A pawl holds the brake ratchet of an anchor winch, and this spring keeps it down on the teeth. Datum: the pawl pin's axis at the outer face of a 3 mm wall; x out from the wall, y aft, z up.

The pin has a 13 mm collar from x 0 to 9.3 for the spring to sit on. The pawl follows, from x 9.5 to 12.5; its flat back lies at z 5 and runs aft to y 25. The wall has a 3 mm hole at y −12.9, z −0.1 for the fixed end, but a drum turns close behind, so nothing may pass x −3. The teeth lift the pawl 6°, some 24,000 times in one full haul. Spray gets in. 10,000 a year.

Thousands of small lifts call for a soft spring, so this is a torsion coil with plenty of wire: 5.25 turns of 0.8 mm stainless 301 at a mean diameter of 15 mm. Its rate is about 15 N mm per radian, so a 6° lift adds only 1.6 N mm, about 30 MPa in the wire.

The coil is 14.2 mm inside and runs 0.6 mm clear of the collar. It takes up 7.6 mm of the collar's 9.3 mm, so it can't wander far.

Each leg leaves the coil straight and turns along the axis into a hook. One hook goes into the hole and ends at x −2, 1 mm short of the wall's inner face. That is for the coil's play: it can slide 0.8 mm in before its leg meets the wall, and a hook that ended flush would then stand up to 0.8 mm past x −3, toward the drum. This one gets no further than x −2.8; with the coil 1.1 mm the other way, against the pawl, it still reaches 0.9 mm into the hole. The other hook lies across the pawl's back, 11.8 mm from the pin. A wire former makes coil and hooks in one go. The preload is set by the free angle of the legs, to be settled on a sample.

The part in FreeCAD (millimetres):

```python
"""Pawl spring, as fitted. The origin is on the pin's axis, 1.2 mm out from the wall's outer face; x runs aft, y up and z out from the wall."""

from math import cos, radians, sin, sqrt

import FreeCAD as App
import Part
from FreeCAD import Vector

PAWL_BACK = 5
WIRE, COIL_R, COIL_PITCH, COIL_TURNS, COIL_END, HOOK_R, HOOK_L = 0.8, 7.5, 1.3, 5.25, -30, 1.2, 3
FRAME_HOOK_L = 2  # 1 mm less than the wall, since the coil can slide 0.8 mm toward the drum


def polar(centre, radius, angle):
    return centre[0] + radius * cos(radians(angle)), centre[1] + radius * sin(radians(angle))


SPRING_LEG = (PAWL_BACK + WIRE / 2 - COIL_R * sin(radians(COIL_END))) / cos(radians(COIL_END))
COIL_START = COIL_END - 360 * COIL_TURNS


def rounded_corner(start, knee, end):
    """Two lines at right angles, joined by an arc at the knee."""
    to_start = (start - knee).normalize() * HOOK_R
    to_end = (end - knee).normalize() * HOOK_R
    bend_start = knee + to_start
    bend_middle = knee + (to_start + to_end) * (1 - 1 / sqrt(2))
    bend_end = knee + to_end
    return [
        Part.makeLine(start, bend_start),
        Part.Arc(bend_start, bend_middle, bend_end).toShape(),
        Part.makeLine(bend_end, end),
    ]


def spring_path():
    """Hook in the frame, leg, coil round the pin's collar, leg, hook over the pawl's back."""
    helix = Part.makeHelix(COIL_PITCH, COIL_PITCH * COIL_TURNS, COIL_R)
    coil = helix.rotated(Vector(0, 0, 0), Vector(0, 0, 1), COIL_START).Edges[0]
    drop, rise = Vector(0, 0, -FRAME_HOOK_L - HOOK_R), Vector(0, 0, HOOK_L + HOOK_R)

    start, end = coil.valueAt(coil.FirstParameter), coil.valueAt(coil.LastParameter)
    start_knee = start + Vector(*polar((0, 0), SPRING_LEG, COIL_START - 90), 0)
    end_knee = end + Vector(*polar((0, 0), SPRING_LEG, COIL_END + 90), 0)

    return Part.Wire(
        rounded_corner(start_knee + drop, start_knee, start)
        + [coil]
        + rounded_corner(end, end_knee, end_knee + rise)
    )


path = spring_path()
tip = path.Edges[0].Vertexes[0].Point
profile = Part.Wire([Part.makeCircle(WIRE / 2, tip)])
spring = path.makePipeShell([profile], True, False)

result = spring
Part.show(result)
```
